Servers in this rack clip onto upright blades that feed them. I need the negative blade for one half of a run. The same job exists above and below the feed point at mid-height, six a rack, 3,000 a year.

Measure z outward from the feed point and y from the rack's front.
- Clips take 3 mm of thickness and meet the front edge at y = 1,000. They slide on while live and float sideways, so they need a lead-in. The furthest is centred at z = 960; room ends at z = 991.
- The feed link lies flat on the blade, with two M6 bolts at z = 12.5, y = 1,011.25 and 1,036.25. Only 14 mm separates the blade from its positive partner, so no spanner gets behind.
- Four insulators hold it by 4.2 mm screws at y = 1,032.8, set 11 mm above or below z = 170, 411, 654 and 908, depending on which half it serves.

Current is up to 384 A: at most 3.5 A/mm2, and 5.5 across holes. The plating bath takes 1,500 mm.

384 A at 3.5 A/mm2 needs 110 mm2. Copper strip of 3 x 45 mm, with its front edge bevelled to 1 mm over the first 3 mm, has 132. That makes 2.9 A/mm2, and the bevel leads the clips on.

The bar is sawn to 980 mm, from z = 1 to 981. It passes the last clip and fits the bath. The 1 mm at the feed point keeps the two halves from butting.

The feed bolts go into pressed-in nuts, which need 8.7 mm holes. Two of them leave 132 - 2 x 8.7 x 3 = 80 mm2, or 4.8 A/mm2, and this is the bar's tightest section.

Each insulator gets two 4.8 mm holes, 11 mm above and below its middle, though only one is used. One bar then serves both halves, turned over. It is drilled in a jig, then nickel-plated, 12 micrometres thick, so that the sliding contacts stay clean. The nuts go in last, from the face towards the positive partner, as the link lies on the other. Turning the bar over swaps its faces, so bars for the upper and lower halves get their nuts from opposite faces and are no longer alike.

CAD program (CadQuery, mm):

```python
"""Negative bar. Negative (-1) or positive (1), from mid-height outward."""

import cadquery as cq

SIDES = (-1, 1)
BAR_T = 3
BAR_W = 45
BAR_FRONT = 1000
BAR_LEAD = 2.5
BAR_ENDS = (1, 981)  # two lengths that meet at the links, as the nickel bath is 1500 long
BAR_SECTION = [(s * x, y) for s in SIDES for x, y in [(0.5, 0), (BAR_T / 2, 3), (BAR_T / 2, BAR_W)][::-s]]
SHEET = 1.2
COVER_BACK = 1054
SPACERS = (170, 411, 654, 908)
SPACER_SCREW_Y = 20
SPACER_SCREW_Z = 11
LINK_Y, LINK_PITCH, CLINCH_D = BAR_FRONT + (BAR_W + BAR_LEAD) / 2, 25, 8.7  # open rack bolt grid
LINK_BOLTS = [(LINK_Y + u * LINK_PITCH / 2, v * LINK_PITCH / 2) for v in SIDES for u in SIDES]


def holes(points, d, depth=4):
    return cq.Workplane("YZ").pushPoints(points).circle(d / 2).extrude(depth, both=True)


BAR_HOLES = [(COVER_BACK - SHEET - SPACER_SCREW_Y, z + s * SPACER_SCREW_Z, 4.8) for z in SPACERS for s in SIDES]  # for either way up
BAR_HOLES += [(y, z, CLINCH_D) for y, z in LINK_BOLTS if z > 0]


def bar_front(pole):
    return BAR_FRONT + (BAR_LEAD if pole > 0 else 0)


pole = -1

bar = (
    cq.Workplane("XY", origin=(0, bar_front(pole), BAR_ENDS[0]))
    .polyline(BAR_SECTION)
    .close()
    .extrude(BAR_ENDS[1] - BAR_ENDS[0])
)
for y, z, d in BAR_HOLES:
    bar = bar.cut(holes([(y, z)], d))

result = bar
```
